Background: in a high-voltage feedthrough, a live pin leaves the lower end of an alumina tube. This part closes the gap between the two, vacuum tight, by brazing. Datum: its lower face.

- The tube's end is 5.95 mm across over its metal coat and stands at 3.0 mm. The tube widens to 7 mm at 5.5 mm.
- The pin is 2.4 mm and runs right through.
- Braze gap: 0.05 mm on the diameter, at about 800 °C.
- A loose ceramic disc with a 2.6 mm hole rests against the lower face.
- An earthed bore of 12 mm surrounds it at 3.3 kV; keep at least 2 mm away.
- The joint must survive cooling without cracking the ceramic.
- 2,000 pieces a year.

Cooling from braze heat decides the material. Kovar shrinks nearly as alumina does, so the ceramic is not torn. The part is round and small, and is turned, drilled and bored from bar in one chucking.

The upper part is a cup, 7 mm outside and 6.0 mm inside. Its 0.5 mm wall can give a little, and it stands 2.5 mm from the earthed bore. The cup is 2 mm deep and ends at 5 mm, half a millimetre below the tube's wider part, so the tube always lands on the cup's floor.

The pin's hole is 2.45 mm and 3 mm long, which gives a long braze land. Its lower 2 mm run through a nose of 3.6 mm diameter, with a wall under 0.6 mm. The nose's end is wider than the disc's hole, so the disc stops against it.

The model, in FreeCAD:

```python
"""End cap. Its cup is brazed on the insulator, its nose round the pin."""

import FreeCAD as App
import Part
from FreeCAD import Vector

BRAZE_GAP = 0.05
LAND_BORE = 6
END_D, END_H, END_FLOOR, NOSE_D, NOSE_H = 7, 5, 3, 3.6, 2
PIN_D = 2.4

nose = Part.makeCylinder(NOSE_D / 2, NOSE_H)
cup = Part.makeCylinder(END_D / 2, END_H - NOSE_H, Vector(0, 0, NOSE_H))
pin_hole = Part.makeCylinder((PIN_D + BRAZE_GAP) / 2, END_H)
land_bore = Part.makeCylinder(LAND_BORE / 2, END_H - END_FLOOR, Vector(0, 0, END_FLOOR))

end_cap = nose.fuse(cup).cut(pin_hole).cut(land_bore).removeSplitter()

result = end_cap
Part.show(result)
```
